On each side of a machine's open front stands a cheek, built round a 3 mm steel plate. This part covers the plate's outer face and gives the cheek its smooth, rounded look. From the lower rear corner, the plate's corners lie at (forward, up) 0, 0; 0, 755; 763, 755; 883, 338; 878, 137 and 695, 0 mm, with radii of 12, 12, 20, 60, 30 and 30 mm. The cover's edge follows that outline and is held to the plate by a 1 mm layer of double-sided foam tape, 3 mm wide. It may stand out 25 mm from the steel. It meets elbows and cleaning cloths, and may give under a hand. 100 a year.

A shallow, closed shape nearly 900 mm long is too big to mould for 100 a year, and sheet steel would need its curved edges welded and dressed. Vacuum-formed ABS gives the whole shell in one pull over a simple raised tool, and the colour is in the sheet.

The shell is 20 mm deep, so with the 1 mm layer it stands 21 mm off the steel. Its sides lean in by 3°, because the sheet shrinks onto the tool and must still come off. The outer edge is rounded to 8 mm, which keeps the sheet from thinning at a sharp corner and is kind to elbows.

The wall is 3 mm, and its trimmed rim gives a flat 3 mm land all round. The large flat does yield to a hand, as the brief allows.

The model, in CadQuery:

```python
"""Left cheek shell.

x = 0 is the middle of the steel plate's thickness, and the shell lies toward -x. Forward is -y and up is +z;
the plate's lower rear corner is at y = -47, z = 625.
"""

import math

import cadquery as cq


def outline(corners):
    """A closed wire through corners (u, v, radius), each one rounded."""
    wire = cq.Wire.makePolygon([cq.Vector(u, v, 0) for u, v, _ in corners], close=True)
    for u, v, radius in corners:
        point = cq.Vector(u, v, 0)
        corner = min(wire.Vertices(), key=lambda vertex: (vertex.Center() - point).Length)
        wire = wire.fillet2D(radius, [corner])
    return wire


def across(x):
    """The location of the sketch plane at x; its u is y and its v is z."""
    return cq.Location(cq.Plane.named("YZ", origin=(x, 0, 0)))


DECK_Z = 625
ROOF_Z = 1380
CHEEK_T = 45
CHEEK_EDGE = 8
CHEEK_WALL = 3
CHEEK_DRAFT = 3
CORE_T = 3
RIM_TAPE_T = 1  # foam tape between the steel core and each ABS rim
CHEEK_BACK = -47
CHEEK = [(CHEEK_BACK, DECK_Z, 12), (CHEEK_BACK, ROOF_Z, 12), (-810, ROOF_Z, 20), (-930, 963, 60), (-925, 762, 30), (-742, DECK_Z, 30)]


def cheek_form(side, wall=0):
    """Half of a cheek's body, on one side of its core; with a wall, the room inside it."""
    start = CORE_T / 2 + RIM_TAPE_T
    depth = CHEEK_T / 2 - start - wall
    section = outline(CHEEK)
    if wall:
        section = section.offset2D(-wall)[0]
    draft = depth * math.tan(math.radians(CHEEK_DRAFT))
    outer = section.offset2D(-draft, "intersection")[0]
    body = cq.Solid.makeLoft(
        [section.moved(across(side * start)), outer.moved(across(side * (start + depth)))],
        True,
    )
    return (
        cq.Workplane(obj=body)
        .faces(">X" if side > 0 else "<X")
        .edges()
        .fillet(CHEEK_EDGE - wall)
    )


side = -1

result = cheek_form(side).cut(cheek_form(side, CHEEK_WALL))
```
